This ring joins a robot's shoulder joint to the link it turns against, so that the joint can be pulled off without opening it. Datum: the link's face, with depths going into the link.

Link: bore Ø134 H7, 12 mm deep, ending on a ledge 3.5 mm wide. Twelve countersunk holes for M5 screws come in radially, 6.6 mm deep, at 0°, 30° and so on. A 4 mm wide keyway lies at 187.5°, open at the face, 5.5 mm deep and reaching 3.2 mm outward from the bore.

Joint: a steel sensor disc, Ø132, lies level with the face, on the ring alone. Its Ø105.9 spigot reaches 2 mm in. It has twelve M5 threads, 8 mm deep, on Ø121, starting at 15°, and a Ø3 pin hole at 7.5°. Wires pass through the middle.

Torque is 345 N m at peak and 640 N m if the brake slips. There must be no rattle when it reverses. 50 a year.

The ring has to take twelve threads, with twelve screws passing square to them, in a 14 mm width, so I use 7075-T6, turned from tube, then drilled and tapped.

It fills the bore's 12 mm depth and rests on the ledge. The outside is 133.98 mm, only 0.02 mm under the bore. The radial screws close that gap with a small part of their pull, and the rest presses the ring against the bore, which stops rattle. At 640 N m each of the twelve carries 640 / 0.067 / 12 = 0.8 kN round the rim. If the grip slips, the screws hold in shear, at 0.8 kN / 14.2 mm² = 56 MPa. A Ø4 pin in the rim engages the keyway, so that the ring goes in at one angle only. It is no stop for the torque: alone it would take 640 / 0.067 = 9.6 kN, which is 760 MPa over its 12.6 mm², and shear.

The sensor's screws enter from the ledge side. Their heads would foul the ledge, so they sit in 7 mm deep counterbores with 5 mm of metal under them. The radial threads lie midway between these screws. The Ø106 opening centres the spigot and passes the wires.

The part in build123d (millimetres):

```python
"""Shoulder output flange. Its fit is so close that the screws spend a tenth to a quarter of their pull on closing it; the rest grips the bore."""

import math
from dataclasses import dataclass
from typing import NamedTuple
from build123d import *

SNUG = 0.02  # play of a pilot that centres gear, motor or encoder, and of an output flange in its link
DRIVE_FIT = 0.02  # a dowel's hole, and the wave generator's bore, are this much under size
LEAD = 0.5  # lead-in chamfer
BREAK = 0.3
PITCH = {2.5: 0.45, 3: 0.5, 4: 0.7, 5: 0.8, 6: 1, 8: 1.25, 10: 1.5, 12: 1, 20: 1.5}  # M12 and M20 are fine socket threads
TAP_DRILL = {2.5: 2.05, 3: 2.5, 4: 3.3, 5: 4.2, 6: 5, 8: 6.8, 10: 8.5, 12: 11, 20: 18.5}
CLEAR = {2.5: 2.9, 3: 3.4, 4: 4.5, 5: 5.5, 6: 6.6, 8: 9, 10: 11}  # ISO 273 medium
HEAD = {2.5: 4.5, 3: 5.5, 4: 7, 5: 8.5, 6: 10, 8: 13, 10: 16}  # ISO 4762
UP, DOWN = Location(), Rot(180, 0, 0)
PILOT_HEIGHT = 2
HUB_SHOULDER = 2
CUP_CLEAR = 1.5
SHIELD_RIB = 1
CODE_TOP = 7
READ_GAP = 1
COVER_FLOOR = 4
BOARD_SPACER = 4
BOARD = 1.6
DOWEL = (3, 8)
DOWEL_DEPTH = 4
LINK_KEY = (4, 8)
KEY_PROUD = 2
KEY_AT = 3


@dataclass(frozen=True)
class Size:
    """One of the three sizes of joint. z runs from the face of the link that it turns against, back into its housing."""

    name: str
    gear: int  # strain wave gear, cup type: size, ratio, then the maker's mounting sizes
    ratio: int
    ring: tuple  # rigid ring: outside, width, spigot, bolt circle, thread
    cup: tuple  # outside, boss face to rigid ring, boss, bore, bolt circle, thread
    roller: tuple  # crossed roller bearing: bore, outside, width
    mount: tuple  # gear case: outside, flange behind the bearing, nose, bolt circle, thread, screws of the sensor's rim, screw length
    retainer: tuple  # retaining ring: bore, thickness under the screws, screws, material
    sensor: tuple  # outside, rim, web and hub heights, pilot, bolt circle, screw length
    spokes: tuple  # hub radius, window radius, width and thickness of a web, corner radius, width of a rib
    flange: tuple  # output flange: outside, thickness, depth of its radial screws under the link's face, their thread and length
    ball: tuple  # rotor bearings: number, bore, outside, width, inner ring's outside
    code_ball: tuple  # the bearing of the output's code disc, likewise
    seals: tuple  # bore, outside, width: on the sensor's rim, on the wave generator's hub, on the hollow shaft
    motor: tuple  # stator outside and length, rotor outside, bore and length
    shaft: tuple  # hollow shaft: outside and bore; rotor shaft: bore and depth of its flats
    brake: tuple  # outside, height, disc, bolt circle, thread, screw length
    board: tuple  # drive board: outside, bolt circle
    dowel: tuple  # through cup, hub and sensor: diameter, length, radius
    nut: int  # thickness of the ring nut
    hub_screw: int
    spline_screw: int
    motor_screw: int
    shoulder: int  # length of the housing's threaded shoulder
    phases: float  # diameter of each of the three phase wires

    centre = property(lambda s: min(s.cup[3], s.shaft[0] + 3))  # the sensor's bore
    roller_z = property(lambda s: s.sensor[3] + 1 + s.nut)
    retainer_z = property(lambda s: s.roller_z - s.retainer[1])
    roller_end = property(lambda s: s.roller_z + s.roller[2])
    shoulder_z = property(lambda s: s.roller_end + s.mount[1])
    cup_z = property(lambda s: s.roller_end + HUB_SHOULDER)
    ring_z = property(lambda s: s.cup_z + s.cup[1])
    ring_end = property(lambda s: s.ring_z + s.ring[1])
    front_ball_z = property(lambda s: s.ring_end + CUP_CLEAR + s.seals[1][2] + SHIELD_RIB)
    front_ball_end = property(lambda s: s.front_ball_z + s.ball[3])
    stator_z = property(lambda s: s.front_ball_end + 1)
    stator_end = property(lambda s: s.stator_z + s.motor[1])
    rotor_z = property(lambda s: s.stator_z + (s.motor[1] - s.motor[4]) / 2)
    rear_ball_z = property(lambda s: s.stator_end + 2)
    brake_z = property(lambda s: s.rear_ball_z + s.ball[3] + 2.5)
    brake_end = property(lambda s: s.brake_z + s.brake[1])
    reader_z = property(lambda s: s.brake_end + CODE_TOP + READ_GAP)
    floor_z = property(lambda s: s.reader_z + BOARD)
    cover_end = property(lambda s: s.floor_z + COVER_FLOOR)
    cover_bore = property(lambda s: s.brake[0] + 1)
    board_z = property(lambda s: s.cover_end + BOARD_SPACER)
    hollow_z = property(lambda s: s.sensor[3] + 1.5)
    hollow_end = property(lambda s: s.cover_end)
    tie_z = property(lambda s: s.brake_end - 2)
    web_z = property(lambda s: (s.sensor[2] - PILOT_HEIGHT - s.spokes[3]) / 2)  # the face that carries the gauges
    tail = property(lambda s: s.ball[1] - 0.2)  # both ends of the rotor shaft


LARGE = Size("Shoulder", gear=32, ratio=160, ring=(110, 14, 90, 100, 5), cup=(82, 28, 52, 26, 40, 8), roller=(80, 120, 16),
             mount=(140, 9, 109, 130, 5, 12, 40), retainer=(104, 5, 12, "aluminium 7075-T6"),
             sensor=(132, 8, 10, 11, 106, 121, 12), spokes=(28, 48, 10, 2, 3.2, 3.5), flange=(134, 12, 6.6, 5, 16),
             ball=(6805, 25, 37, 7, 28.8), code_ball=(6705, 25, 32, 4, 27.5), seals=((132, 140, 6), (28, 35, 4), (20, 26, 4)),
             motor=(85, 38, 54, 32, 28), shaft=(20, 17, 21, 0.5), brake=(83, 17, 66, 74, 4, 25), board=(80, 56), dowel=(5, 35, 22.5),
             nut=7, hub_screw=40, spline_screw=25, motor_screw=35, shoulder=16, phases=2)


def sin(degrees):
    return math.sin(math.radians(degrees))


def cos(degrees):
    return math.cos(math.radians(degrees))


def chamfered(points):
    """Corners of an outline; a third number on a corner is its chamfer."""
    out = []
    for before, corner, after in zip(points[-1:] + points[:-1], points, points[1:] + points[:1]):
        if len(corner) == 2:
            out.append(corner)
            continue
        for other in (before, after):
            share = corner[2] / math.dist(corner[:2], other[:2])
            out.append(tuple(c + (o - c) * share for c, o in zip(corner[:2], other)))
    return out


def outline(points, plane=Plane.XZ, radius=0):
    """A closed sketch through the points; on Plane.XZ they are (radius, z) of a turned piece."""
    with BuildSketch(plane) as sketch:
        with BuildLine():
            Polyline(chamfered(list(points)), close=True)
        make_face()
        if radius:
            fillet(sketch.vertices(), radius)
    return sketch.sketch


def circle_of(diameter, count, z, facing=UP, start=None):
    """Places on a bolt circle, half a pitch off x; a hole or screw runs down each place's own z."""
    start = 180 / count if start is None else start
    return [Pos(diameter / 2 * cos(a), diameter / 2 * sin(a), z) * facing for a in (start + 360 * k / count for k in range(count))]


def radial(radius, z, angles):
    return [Rot(0, 0, angle) * Pos(radius, 0, z) * Rot(0, 90, 0) for angle in angles]


class Holes(NamedTuple):
    """A row of like holes."""

    places: list
    d: float
    depth: float
    kind: str = "drill"  # drill, tap, ream, or bore for a flat bottom
    blind: bool = False
    sink: float = 0  # countersink's diameter
    above: float = 0  # how far the hole starts above its place, on a curved face
    point: float = 140  # the drill's angle

    @property
    def drilled(self):
        """Depth of the drill's full diameter: deeper than a blind thread or reamed seat."""
        return self.depth + self.blind * {"tap": 2 * PITCH.get(self.d, 0), "ream": 0.8}.get(self.kind, 0)

    @property
    def drill(self):
        return TAP_DRILL[self.d] if self.kind == "tap" else round(self.d - 0.2, 1) if self.kind == "ream" else self.d


def bore(*rows):
    """Cuts rows of holes in the part that is being built."""
    for row in rows:
        r, core = row.d / 2, row.drill / 2
        mouth = [(row.sink / 2 + row.above, row.above), (r, r - row.sink / 2)] if row.sink else [(r, row.above)]
        foot = [(core, -row.depth), (core, -row.drilled)] if row.drilled > row.depth else []
        tip = core * math.tan(math.radians(90 - row.point / 2)) * (row.blind and row.kind != "bore")
        points = list(dict.fromkeys([(0, row.above), *mouth, (r, -row.depth), *foot, (0, -row.drilled - tip)]))
        with BuildPart(mode=Mode.PRIVATE) as tool:
            revolve(outline(points), Axis.Z)
        with Locations(*row.places):
            add(tool.part, mode=Mode.SUBTRACT)


def rim_places(s, z=0):
    return circle_of(s.sensor[5], s.mount[5], z)


def dowel_place(s, z=0):
    return circle_of(s.sensor[5], 1, z, start=90 / s.mount[5])


def sensor_seat(s, at, grip):
    """The holes that a torque sensor is mounted by, in a face; its screws come from behind that face."""
    return (Holes([at * p for p in rim_places(s)], CLEAR[s.mount[4]], grip),
            Holes([at * p for p in dowel_place(s)], DOWEL[0] - DRIVE_FIT, DOWEL_DEPTH, "ream", True))


def rim_grip(s):
    return s.sensor[6] - s.sensor[1] + 1


def flange_screw_places(s, radius, lean=0):
    """The screws round the rim that hold a joint's output flange in its link, between the rim screws. If they lean, their heads lie deeper in the link."""
    middle = (s.flange[0] + s.sensor[4]) / 4
    depth = s.flange[1] / 2 + (radius - middle) * sin(lean) / cos(lean) if lean else s.flange[2]
    return [at * Rot(0, lean, 0) for at in radial(radius, -depth, [360 * k / s.mount[5] for k in range(s.mount[5])])]


def key_place(s, radius):
    """Opposite the sensor's dowel."""
    return radial(radius, -KEY_AT, [180 + 90 / s.mount[5]])[0]


def output_flange_outline(s):
    inside, outside, thick = s.sensor[4] / 2, (s.flange[0] - SNUG) / 2, s.flange[1]
    return [(inside, -thick, 1), (outside, -thick, LEAD), (outside, 0, BREAK), (inside, 0, LEAD)]


def output_flange_holes(s, lean=0):
    outside, thick, _, thread, _ = s.flange
    over = thread * sin(lean) / cos(lean) / 2
    return (*sensor_seat(s, UP, rim_grip(s)), Holes(circle_of(s.sensor[5], s.mount[5], -thick, DOWN), HEAD[s.mount[4]] + 0.4, thick - rim_grip(s), "bore", True),
            Holes(flange_screw_places(s, outside / 2, lean), thread, (outside - s.sensor[4]) / 2 / cos(lean) + over + 0.3, "tap", above=over),
            Holes([key_place(s, outside / 2)], LINK_KEY[0] - DRIVE_FIT, LINK_KEY[1] - KEY_PROUD, "ream", True, point=118))


s = LARGE
lean = 0

with BuildPart() as flange:
    revolve(outline(output_flange_outline(s)), Axis.Z)
    bore(*output_flange_holes(s, lean))

result = flange.part
```
